Connect a gearmotor's shaft to a bought omni wheel that must come off with one screw. All distances run from the motor's face. The shaft is 3 mm thick, has a flat that leaves 2.5 mm, and ends at 9.27 mm; a fixed wall ends at 2 mm. The wheel has a round bore of 9.8 mm from 3.1 to 10 mm, a hexagon socket of 8.05 mm across flats from 10 to 21 mm, then a centring bore of 5.2 mm, 3.5 mm deep. A 4.2 mm hole leads on to the hub's end at 26.5 mm. The joint passes 17 mN·m. Rare loads are 25 N upward at 21 mm and a 50 N push toward the motor. Twenty a year are needed.

The wheel's socket suggests the stock: hexagon bar of 8 mm drives it without any milling. Aluminium 7075-T6 is strong enough for small threads and light.

The shaft's bore is blind and 6.27 mm deep. Pushed on until the shaft meets its floor, the coupling starts at 3 mm, 1 mm clear of the wall, and the 50 N push goes straight into the shaft's end.

An M2.5 set screw bears on the flat and carries the torque, about 17 / 0.75 = 23 N at the edge of its 1.5 mm tip. It sits flush in the hexagon. The wheel's 9.8 mm bore only keeps it from falling out: it could still back off about 0.7 mm, and the flat is just 0.5 mm deep, so the screw must be set with thread locker. To reach it, the wheel must come off.

At the other end a shoulder at 21 mm sets the wheel square, and a spigot of 5.18 by 3 mm centres it. An M4 thread, 10.8 mm deep, takes the wheel's screw. Between the two bores 2.7 mm stays solid.

The part in CadQuery (millimetres):

```python
"""Coupling. Hexagon sleeve: reamed blind for the N20 shaft at z = 0, which lies 3 mm from the motor's face. At the other end a spigot centres the wheel, the shoulder sets it square, and M4 is tapped."""

import math

import cadquery as cq

WHEEL_MID = 56.5  # from an origin 41 behind the motor's face to the plane between the wheel's two roller rows
ROW = 5.5  # each roller row from the mid-plane
HUB_SEAT_D = 5.2
MOTOR_FACE = 41  # from the same origin
SHAFT_D = 3
SHAFT_L = 9.27
COUPLING_AF, COUPLING_CHAMFER_D = 8, 7.8
COUPLING_L = 18  # of the hexagon
COUPLING_AT = WHEEL_MID + ROW - COUPLING_L
SHAFT_SEAT_L = MOTOR_FACE + SHAFT_L - COUPLING_AT  # the shaft's end stops on the floor of this bore, with the coupling 1 off the fixed wall
SPIGOT_D, SPIGOT_L, SPIGOT_CHAMFER = HUB_SEAT_D - 0.02, 3, 0.2
SET_SCREW_D = 2.5
SET_SCREW_AT = 3.2
HUB_SCREW_D, HUB_THREAD_L = 4, 10.8
HUB_DRILL_D, HUB_DRILL_L = 3.3, 12
LEAD_IN = 0.3

r, end = COUPLING_CHAMFER_D / 2, COUPLING_L + SPIGOT_L
turned = (
    cq.Workplane("XZ")
    .polyline([(0, 0), (r, 0), (r + 1, 1), (r + 1, COUPLING_L - 1), (r, COUPLING_L), (SPIGOT_D / 2, COUPLING_L),
               (SPIGOT_D / 2, end - SPIGOT_CHAMFER), (SPIGOT_D / 2 - SPIGOT_CHAMFER, end), (0, end)])
    .close()
    .revolve(360, (0, 0), (0, 1))
)
set_screw = (
    cq.Workplane("XZ", origin=(0, 0, SET_SCREW_AT))
    .circle(SET_SCREW_D / 2)
    .extrude(COUPLING_AF / 2 + 1, both=True)
)
coupling = (
    cq.Workplane("XY")
    .polygon(6, COUPLING_AF / math.cos(math.pi / 6))
    .extrude(end)
    .intersect(turned)
    .faces("<Z").workplane(origin=(0, 0, 0))
    .hole(SHAFT_D, SHAFT_SEAT_L)
    .faces("<Z").edges(cq.selectors.RadiusNthSelector(0))
    .chamfer(LEAD_IN)
    .faces(">Z").workplane(origin=(0, 0, end))
    .cboreHole(HUB_DRILL_D, HUB_SCREW_D, HUB_THREAD_L, HUB_DRILL_L)
    .cut(set_screw)
)

result = coupling
```
